Finished USB plugs, 12 mm wide, 24 mm long and 4.5 mm high, are lifted out of their station and carried sideways by their cables, and this tray takes them over. From the middle of its post's top, x towards the station and y to the rear, the post offers two M3 threads at x ±7; plugs arrive from x 58, lying between y -8 and 16, the lifting fork reaches to x 50, and screw heads on the moving chain pass at y -14. A 3 mm rod, 58 mm long, will be welded along the front at y -9 to keep plugs from sliding off; the load is a few grams, and one tray goes into each of 120 machines a year.

Plugs slide on this part all day and a rod is welded to it, so I use 1.5 mm stainless sheet, laser cut with one bend. No coating can wear off on the plugs.

The floor is 88 mm long and 32 mm deep. It runs from y -12, 2 mm clear of the passing screw heads, to y 20, and ends at x 44, 6 mm before the fork. The rear edge is bent up into a wall. Between that wall and the rod there are 26 mm for a 24 mm plug, so it stays square while its cable draws it along. The outer end is open, and the plug leaves there.

The wall is 27 mm high over the outer 40 mm and 15 mm over the rest. Two holes take button-head M3 screws, whose low heads leave the plug's way nearly flat. Both are 3.4 mm wide and go through the floor at x ±7 and y 0, over the post's threads; without them the tray can't be screwed down.

The model, in build123d:

```python
"""Tray. Its origin is the middle of its underside, 4 mm to the rear of the middle of the post's top.

Limits are given in the machine's frame, where the middle of the post's top is (-259, -192, 715).
"""

import math
from collections import defaultdict
from typing import NamedTuple
from build123d import *

def mid(limits):
    return sum(limits) / 2


class Span(NamedTuple):
    """The room that a piece takes in the machine. The piece's origin is the middle of its underside."""
    x: tuple
    y: tuple
    z: tuple

    @property
    def size(self):
        return Vector(*(high - low for low, high in self))

    @property
    def origin(self):
        return Vector(mid(self.x), mid(self.y), self.z[0])


SKIN = 1.5
TRAY, TRAY_WALL = Span((-303, -215), (-204, -172), (715, 742)), (-263, 730)  # the wall steps down at this x, to this z


def face_of(span, axis, level=None):
    """A sketch plane square to axis, on which the machine's coordinates hold. It extrudes toward +x, -y or +z."""
    plane = {"x": Plane.YZ, "y": Plane.XZ, "z": Plane.XY}[axis]
    start = span["xyz".index(axis)][axis == "y"] if level is None else level
    return Plane(plane.z_dir * (-start if axis == "y" else start) - span.origin, plane.x_dir, plane.z_dir)


def outline(points, mode=Mode.ADD):
    """Adds a polygon to the sketch; a third number rounds that corner."""
    corners = [Vector(p[0], p[1]) for p in points]
    face = Face(Wire.make_polygon(corners))
    for point, corner in zip(points, corners):
        if len(point) > 2:
            face = face.fillet_2d(point[2], [min(face.vertices(), key=lambda v: (Vector(v) - corner).length)])
    add(face if face.normal_at().Z > 0 else -face, mode=mode)


def beside(points, by):
    """The line of points moved to its left; a bend's radius grows or shrinks with it."""
    ways = [Vector(b[0] - a[0], b[1] - a[1]).normalized() for a, b in zip(points, points[1:])]
    moved = []
    for point, before, after in zip(points, [ways[0], *ways], [*ways, ways[-1]]):
        left = Vector(0, 0, 1).cross(before + after) / (1 + before.dot(after))
        radius = [point[2] - math.copysign(1, before.cross(after).Z) * by] if len(point) > 2 else []
        moved.append((point[0] + left.X * by, point[1] + left.Y * by, *radius))
    return moved


def folded(points, thickness):
    """Adds the section of bent sheet to the sketch. The metal lies left of the points; their radii are those of that face."""
    outline(points + beside(points, thickness)[::-1])


def block(span, x=None, y=None, z=None, mode=Mode.ADD):
    """A box between limits of the machine; those left out are the piece's own."""
    box = Span(x or span.x, y or span.y, z or span.z)
    with Locations(box.origin - span.origin):
        Box(*box.size, align=(Align.CENTER, Align.CENTER, Align.MIN), mode=mode)


def mill_away(span, x=None, y=None, z=None):
    block(span, x, y, z, Mode.SUBTRACT)


def revolved(rows):
    """The solid about z whose half section runs through rows of (diameter, z)."""
    return Solid.revolve(Face(Wire.make_polygon([(d / 2, 0, z) for d, z in rows])), 360, Axis.Z)


DRILL_POINT = 0.3  # height of a 118 degree point, in diameters
HOLES = defaultdict(dict)  # piece: plain holes, as rows for revolved() and their place
TAPS = defaultdict(dict)  # piece: tapped holes, as size, pitch, depth and their place
POST_TOP, SCREW_HOLE = (-259, -192, 715), 3.4  # the middle of the post's top; clearance for M3

for x in (-7, 7):  # over the post's two threads
    HOLES["Tray"][x] = [(0, 0), (SCREW_HOLE, 0), (SCREW_HOLE, SKIN), (0, SKIN)], Plane(origin=Vector(*POST_TOP) + Vector(x, 0, 0) - TRAY.origin, z_dir=(0, 0, 1))


def tapped_depths(part, piece):
    """Each tapped hole of a piece: size, pitch, depth, place, and whether it goes through because it would leave only a skin."""
    for (d, pitch, depth), plane in TAPS[piece].values():
        line = Axis(plane.origin + plane.x_dir * (0.49 * d), plane.z_dir)
        walls = sorted(s for point, normal in part.find_intersection_points(line) if normal.dot(plane.z_dir) > 0 and (s := (point - line.position).dot(plane.z_dir)) > 0.5)
        through = bool(walls) and walls[0] < depth + 2 * pitch + DRILL_POINT * d + 0.8
        yield d, pitch, walls[0] + 0.5 if through else depth, plane, through


def screw_holes(body, piece):
    """Drills and taps the holes that the screwed joints ask of a piece."""
    tools = [Location(plane) * revolved(rows) for rows, plane in HOLES[piece].values()]
    for d, pitch, depth, plane, through in tapped_depths(body.part, piece):
        core, end = d - pitch, depth + 2 * pitch
        floor = [(0, depth)] if through else [(core, depth), (core, end), (0, end + DRILL_POINT * core)]
        tools.append(Location(plane) * revolved([(0, 0), (d, 0), (d, depth), *floor]))
    add(tools, mode=Mode.SUBTRACT)


with BuildPart() as tray:
    with BuildSketch(face_of(TRAY, "x")):
        folded([(TRAY.y[0], TRAY.z[0]), (TRAY.y[1], TRAY.z[0], 2 * SKIN), (TRAY.y[1], TRAY.z[1])], SKIN)
    extrude(amount=TRAY.size.X)
    mill_away(TRAY, x=(TRAY_WALL[0], TRAY.x[1]), z=(TRAY_WALL[1], TRAY.z[1]))
    screw_holes(tray, "Tray")

result = tray.part
```
